A copper post carries 180 A at up to 8 V through the earthed floor of a vacuum chamber. This part keeps the two apart and seals the passage.

- Datum: the floor's inner face.
- Floor: stainless, 12 thick, hole 26.
- Post: shank 20, with a flat head of 34 diameter whose underside lies 6 above the datum.
- Springs below the floor pull the head down with 1 kN for years.
- O-rings in stock: 21 x 2.5 round the shank, 29 x 2.5 outside the floor's hole.
- High vacuum above, air below. The post is water-cooled. Stray metal film settles on all that is in view.
- Below the floor, an insulating bar lies against its underside.
- Four per machine, 120 a year.

One piece can insulate, centre and seal: a collar on the floor with a spigot down the hole. PTFE gives off little gas and turns easily from rod; a ceramic sleeve would need grinding and could crack under the clamped head.

The spigot is 25.8 outside with a 20.2 bore, so 2.8 mm of PTFE lies between post and floor. It ends 0.5 short of the floor's underside and never props the bar below.

The collar is 40 across and 6 thick. An open recess on top takes the 21 x 2.5 ring, and a groove underneath the 29 x 2.5 ring. Both are 1.9 deep, which squeezes the cords by a quarter.

PTFE creeps, so the pressure is kept low. The head bears between 26.6 and 34 diameter: 1,000 N / 352 mm² = 2.8 MPa. The springs follow what creep remains.

The collar stands only 3 beyond the head. Metal film can bridge that, so it has to be wiped when the chamber is cleaned.

The part in OpenSCAD (millimetres):

```openscad
// Insulating sleeve.

$fn = 96;
eps = 0.01;

GROOVE_WIDE = 1.3;  // of an O-ring's cord
GROOVE_DEEP = 0.75;
WALL = 12;
ELECTRODE_D = 20;
BASE_HOLE = 26;
SLEEVE_T = 6;

// A face groove that squeezes its O-ring by a quarter, cut upwards from z.
module ring_groove(bore, cord, z) {
    r0 = bore / 2;
    r1 = r0 + GROOVE_WIDE * cord;
    floor = z + GROOVE_DEEP * cord;
    rotate_extrude()
        polygon([[r0, z - eps], [r1, z - eps], [r1, floor], [r0, floor]]);
}

// O-ring seals: [bore, cord]
POST_SEAL = [21, 2.5];
SLEEVE_SEAL = [29, 2.5];

r = ELECTRODE_D / 2 + 0.1;
spigot = BASE_HOLE / 2 - 0.1;
seat = POST_SEAL[0] / 2 + POST_SEAL[1] + 0.3;
floor = SLEEVE_T - GROOVE_DEEP * POST_SEAL[1];

difference() {
    rotate_extrude()
        polygon([
            [r, 0.5 - WALL],
            [spigot - 0.5, 0.5 - WALL],
            [spigot, 1.5 - WALL],
            [spigot, 0],
            [20, 0],
            [20, SLEEVE_T],
            [seat, SLEEVE_T],
            [seat, floor],
            [r, floor]
        ]);
    ring_groove(SLEEVE_SEAL[0], SLEEVE_SEAL[1], 0);
}
```
